Shaft for a wing servo's arm, 20,000 a year. z = 0 is the lower bearing's top face.

- Bearings: bore 2.5, z −1.8 to 0; bore 5, z 7.6 to 9.6, inner ring 5.75 outside.
- Driven at 5.5 mm centres by 11 teeth, module 0.3, 25°, shift +0.55, tip 4.18, root 2.88, usable from z 4.8 to 7.5. Reduction about 2.2. The case leaves 8.3 mm across.
- Wheels up to 7.76 mm turn on that same neighbouring axis below z 4.8.
- Sensor: hollow 2 mm D, 1.5 across the flat, open upward at z −2.5. No play allowed.
- Travel must end 90° each way, on two ribs up to z 3.2. Their faces lie 1.1 mm from the axis on the pinion's side, and begin 2.9 mm out.
- Arm: 5 mm 25-tooth spline, M2.5 screw, between the case top at z 10.2 and z 13.7.

Loads: 0.9 N m, and 70 N sideways 1 mm below the tip.

Everything is in one piece, since a joint between gear and spline would have to carry 0.9 N m in a few millimetres. I use 16MnCr5, turned, hobbed, shaped, case hardened, ground and nickel plated.

The gear has 24 teeth for a ratio of 2.18, a 7.98 mm tip and a 2.5 mm face. Below it the neighbouring wheel leaves 5.5 − 3.88 = 1.62 mm of radius. The neck is 3 mm thick, so it clears by 0.12 and still gives the lower bearing a shoulder.

The stop tab is what milling leaves of the gear blank. It is 2.2 mm thick, so its sides lie 1.1 mm off the axis and meet the ribs at exactly 90°.

A 5.7 mm collar touches only the upper bearing's inner ring. The D tail is 0.02 mm oversize, to press into the sensor. The 5 mm journal would stop a broach or a hob, so the spline is shaped, and under it a 4.3 mm groove lets the cutter run out. With the M2.5 hole inside it, 0.9 N m gives about 65 MPa of shear there.

The part in FreeCAD (millimetres):

```python
"""Output shaft. Tail, stop tab, gear and spline in one piece; z = 0 is the end of the tail, 4.5 mm below the lower bearing's top face.
The Z_ constants are heights in the servo, where that face lies at Z_DECK."""

import math
import FreeCAD as App
import Part
from FreeCAD import Vector


class Gear:
    def __init__(self, teeth, angle, shift, tip, backlash):
        self.teeth, self.angle, self.shift, self.tip, self.backlash = teeth, angle, shift, tip, backlash


class Bearing:
    def __init__(self, bore, outside, wide):
        self.bore, self.outside, self.wide = bore, outside, wide


Z_TOP = 41.5
FLOOR = 1.0
LEAD_IN, FINE_LEAD_IN = 0.2, 0.1  # lead-in chamfers of the tail and the journals
DRILL_POINT = 140
Z_MOTOR = 30.3
MODULE = 0.3
SLOW_ANGLE = 25
ROOT_ROUND = 0.06
OUTPUT_BACKLASH = 0.01
OUTPUT_GEAR = Gear(24, SLOW_ANGLE, 0.36, 7.98, OUTPUT_BACKLASH)
FACE = {1: 0.6, 2: 0.7, 3: 0.9, 4: 1.8, 5: 2.5}  # of the four wheels and the output gear
GAP_UNDER = {1: 0.15, 2: 0.2, 3: 0.25, 4: 0.2, 5: 0.15}
Z_DECK = Z_MOTOR + FLOOR
Z_WHEEL = {n: Z_DECK + sum(GAP_UNDER[k] + FACE[k] for k in range(1, n)) + GAP_UNDER[n] for n in FACE}
COLLAR_HIGH = 0.1
Z_COLLAR = Z_WHEEL[5] + FACE[5] + COLLAR_HIGH
SPLINE_D, SPLINE_ROOT, SPLINE_TEETH, SPLINE_OUT, SPLINE_LONG = 4.9, 4.4, 25, 3.5, 4  # 5 mm 25T servo spline
SPLINE_LAND, SPLINE_GAP, SPLINE_CROWN_R, ARM_SINK = 0.22, 0.12, 0.5, 2.7
RUN_OUT_D, RUN_OUT_WIDE = 4.3, 0.4  # the groove under the spline, inside the case
ARM_THREAD, ARM_PITCH, ARM_DEEP, ARM_DRILLED = 2.5, 0.45, 4, 5.4  # M2.5 for the arm's screw
UPPER_BEARING, LOWER_BEARING = Bearing(5, 8, 2), Bearing(2.5, 6, 1.8)  # MR85 and 682X, both open
JOURNAL_PLAY = 0.005
NECK_D, COLLAR_D = 3, 5.7  # the neck passes the wheels on the pinion's axis
TAIL_D, TAIL_FLAT, TAIL_LONG, TAIL_GRIP = 2, 1.5, 2, 0.02  # the D-shaped tail is pressed into the sensor's hollow shaft
TAB_THICK, TAB_ROOT_R, Z_TAB = 2.2, 2.1, Z_WHEEL[1]  # the stop tab is what milling leaves of the gear's blank
Z_POT = 27.7
POT_BUSH_HIGH = 1
POT_END_PLAY = 0.1
Z_SHAFT_TOP = Z_TOP + SPLINE_OUT
Z_TAIL_STEP = Z_POT + POT_BUSH_HIGH + POT_END_PLAY
Z_TAIL = Z_TAIL_STEP - TAIL_LONG


def prism(face, z0, z1):
    """Extrudes a plan from z0 up to z1."""
    return face.translated(Vector(0, 0, z0)).extrude(Vector(0, 0, z1 - z0))


def tooth_angle(gear, radius):
    """Half the angle that a tooth spans at that radius, in degrees."""
    involute = lambda a: math.tan(a) - a
    pressure, pitch_r = math.radians(gear.angle), MODULE * gear.teeth / 2
    thick = MODULE * (math.pi / 2 + 2 * gear.shift * math.tan(pressure)) - gear.backlash
    return math.degrees(thick / (2 * pitch_r) + involute(pressure) - involute(math.acos(min(1, pitch_r * math.cos(pressure) / radius))))


def root_diameter(gear):
    return MODULE * (gear.teeth - 2.5 + 2 * gear.shift)


def polar(radius, angle):
    return Vector(radius * math.cos(math.radians(angle)), radius * math.sin(math.radians(angle)), 0)


def teeth(gear):
    """Involute outline with a tooth on +x and full round roots."""
    root, top = root_diameter(gear) / 2, gear.tip / 2
    low, pitch = root + ROOT_ROUND, 360 / gear.teeth
    radii = [low + (top - low) * f for f in (0, 0.1, 0.35, 0.65, 1)]
    flank = [(r, tooth_angle(gear, r)) for r in radii]
    foot, land = flank[0][1], flank[-1][1]

    def flank_edge(at, side):
        curve = Part.BSplineCurve()
        curve.interpolate([polar(r, at + side * a) for r, a in flank])
        return curve.toShape()

    edges = []
    for at in (k * pitch for k in range(gear.teeth)):
        edges += [
            flank_edge(at, -1),
            Part.Arc(polar(top, at - land), polar(top, at), polar(top, at + land)).toShape(),
            flank_edge(at, 1),
            Part.Arc(polar(low, at + foot), polar(root, at + pitch / 2), polar(low, at + pitch - foot)).toShape(),
        ]
    return Part.Face(Part.Wire(edges))


def tab_plan():
    """The output shaft's neck, with the stop tab toward +x."""
    neck_r, half, tip = NECK_D / 2, TAB_THICK / 2, OUTPUT_GEAR.tip
    # centre of the root round on the +y side, and where it meets the neck
    cy = half + TAB_ROOT_R
    cx = math.sqrt((neck_r + TAB_ROOT_R) ** 2 - cy ** 2)
    nx, ny = (c * neck_r / (neck_r + TAB_ROOT_R) for c in (cx, cy))
    middle = Vector(cx, cy, 0) + polar(TAB_ROOT_R, (math.degrees(math.atan2(-cy, -cx)) - 90) / 2)
    edges = [
        Part.Arc(Vector(nx, ny, 0), Vector(-neck_r, 0, 0), Vector(nx, -ny, 0)).toShape(),
        Part.Arc(Vector(nx, -ny, 0), Vector(middle.x, -middle.y, 0), Vector(cx, -half, 0)).toShape(),
        Part.LineSegment(Vector(cx, -half, 0), Vector(tip, -half, 0)).toShape(),
        Part.LineSegment(Vector(tip, -half, 0), Vector(tip, half, 0)).toShape(),
        Part.LineSegment(Vector(tip, half, 0), Vector(cx, half, 0)).toShape(),
        Part.Arc(Vector(cx, half, 0), middle, Vector(nx, ny, 0)).toShape(),
    ]
    return Part.Face(Part.Wire(edges))


def spline_corners():
    land, gap = math.degrees(SPLINE_LAND / SPLINE_D), math.degrees(SPLINE_GAP / SPLINE_ROOT)
    pitch = 360 / SPLINE_TEETH
    tooth = [(SPLINE_ROOT, gap - pitch / 2), (SPLINE_D, -land), (SPLINE_D, land), (SPLINE_ROOT, pitch / 2 - gap)]
    return [polar(d / 2, k * pitch + a) for k in range(SPLINE_TEETH) for d, a in tooth]


def polygon(points):
    return Part.Face(Part.makePolygon(points + points[:1]))


def turned(points):
    """Revolves a half section of (diameter, z) corners about z."""
    return polygon([Vector(d / 2, 0, z) for d, z in points]).revolve(Vector(0, 0, 0), Vector(0, 0, 1), 360)


def point_long(d):
    """Length of a drill's point."""
    return d / 2 / math.tan(math.radians(DRILL_POINT / 2))


z = lambda height: height - Z_TAIL
tail, lower, upper = TAIL_D + TAIL_GRIP, LOWER_BEARING.bore - JOURNAL_PLAY, UPPER_BEARING.bore - JOURNAL_PLAY
gear_foot, run_out, top = z(Z_WHEEL[5]), z(Z_SHAFT_TOP - SPLINE_LONG), z(Z_SHAFT_TOP)
gear_top, spline_foot, core = gear_foot + FACE[5], run_out + RUN_OUT_WIDE, ARM_THREAD - ARM_PITCH

shaft = turned([(0, 0), (tail - 2 * LEAD_IN, 0), (tail, LEAD_IN), (tail, TAIL_LONG), (lower - 2 * FINE_LEAD_IN, TAIL_LONG), (lower, TAIL_LONG + LEAD_IN),
                (lower, z(Z_DECK)), (NECK_D, z(Z_DECK)), (NECK_D, z(Z_TAB)), (0, z(Z_TAB))])
flat_y = TAIL_FLAT - (TAIL_D - TAIL_GRIP) / 2
shaft = shaft.cut(Part.makeBox(2 * TAIL_D, TAIL_D - flat_y, TAIL_LONG, Vector(-TAIL_D, flat_y, 0)))

gear = teeth(OUTPUT_GEAR)
tab = prism(gear.common(tab_plan()).Faces[0], z(Z_TAB), gear_foot)
wheel = prism(gear, gear_foot, gear_top)
collar = turned([(0, gear_top), (COLLAR_D, gear_top), (COLLAR_D, z(Z_COLLAR)), (upper, z(Z_COLLAR)), (upper, run_out - FINE_LEAD_IN), (SPLINE_D, run_out),
                 (RUN_OUT_D, run_out), (RUN_OUT_D, spline_foot), (0, spline_foot)])

crown = Part.makeCylinder(SPLINE_D / 2, top - spline_foot, Vector(0, 0, spline_foot))
crown = crown.makeFillet(SPLINE_CROWN_R, [e for e in crown.Edges if e.CenterOfMass.z > top - 0.001])
spline = crown.common(prism(polygon(spline_corners()), spline_foot, top))

bore = turned([(0, top), (ARM_SINK, top), (ARM_THREAD, top - (ARM_SINK - ARM_THREAD) / 2), (ARM_THREAD, top - ARM_DEEP), (core, top - ARM_DEEP),
               (core, top - ARM_DRILLED), (0, top - ARM_DRILLED - point_long(core))])

result = shaft.multiFuse([tab, wheel, collar, spline]).cut(bore).removeSplitter()
Part.show(result)
```
